The shoulder straps in a small manned multicopter are anchored to two upright 25 mm tubes behind the seat, and each upright needs a stay that leads the pull back to a strong cross tube. Take the middle of the upright's flat rear face, level with the strap anchor, as datum. The cross tube is 90 mm in diameter, level and square to the stay, with its axis 392.5 mm behind and 320 mm below. In a 9 g stop the 100 kg pilot pulls 8.8 kN forward. Half of that goes to the shoulder straps, so 2.2 kN to each upright. The frame is welded 6061, and 100 stays a year are needed.

The stay works in tension. It falls 39° from the upright to the cross tube, so 2.2 kN forward becomes 2.2 / cos 39° = 2.8 kN along it. A 20 x 20 x 1.5 mm 6061-T6 tube has 111 mm², which gives 26 MPa against about 110 MPa at the welds. Its 20 mm width also leaves room for a weld on each side of the 25 mm upright.

The front end is sawn upright to lie flat on the tube's rear face. The rear end is notched to 90 mm diameter, so that it fits round the cross tube and can be welded all the way about. A 3 mm hole in the underside near mid-length vents the tube during welding.

The part in CadQuery (millimetres):

```python
"""Harness stay. The origin is the datum; x runs down the stay, 39 degrees below level, toward the axis of the cross tube (the rear spar), and z stands square to it, upward."""

import math
import cadquery as cq

ARM_X = 850
REAR_Z = 1000
SPAR_D = 90
TUBE, VENT_D = 25, 3
HALF = TUBE / 2
HOOP_X = 445
ANCHOR_Z = 1320

width, height, wall = 20, 20, 1.5
run, drop = ARM_X - (HOOP_X + HALF), ANCHOR_Z - REAR_Z  # the straps' pull goes straight to the rear spar
length = math.hypot(run, drop)
lean = height / 2 * drop / run
notch_x = length - math.sqrt((SPAR_D / 2) ** 2 - (height / 2) ** 2)

tube = (
    cq.Workplane("XZ")
    .moveTo(-lean, height / 2)
    .lineTo(lean, -height / 2)
    .lineTo(notch_x, -height / 2)
    .threePointArc((length - SPAR_D / 2, 0), (notch_x, height / 2))  # an end that is fitted to a round tube
    .close()
    .extrude(width / 2, both=True)
)
bore = (
    cq.Workplane("YZ")
    .workplane(offset=-2 * height)
    .rect(width - 2 * wall, height - 2 * wall)
    .extrude(length + 4 * height)
)
# a vent for welding
vent = cq.Workplane("XY", origin=(length / 2, 0, 0)).circle(VENT_D / 2).extrude(-height)

result = tube.cut(bore).cut(vent)
```
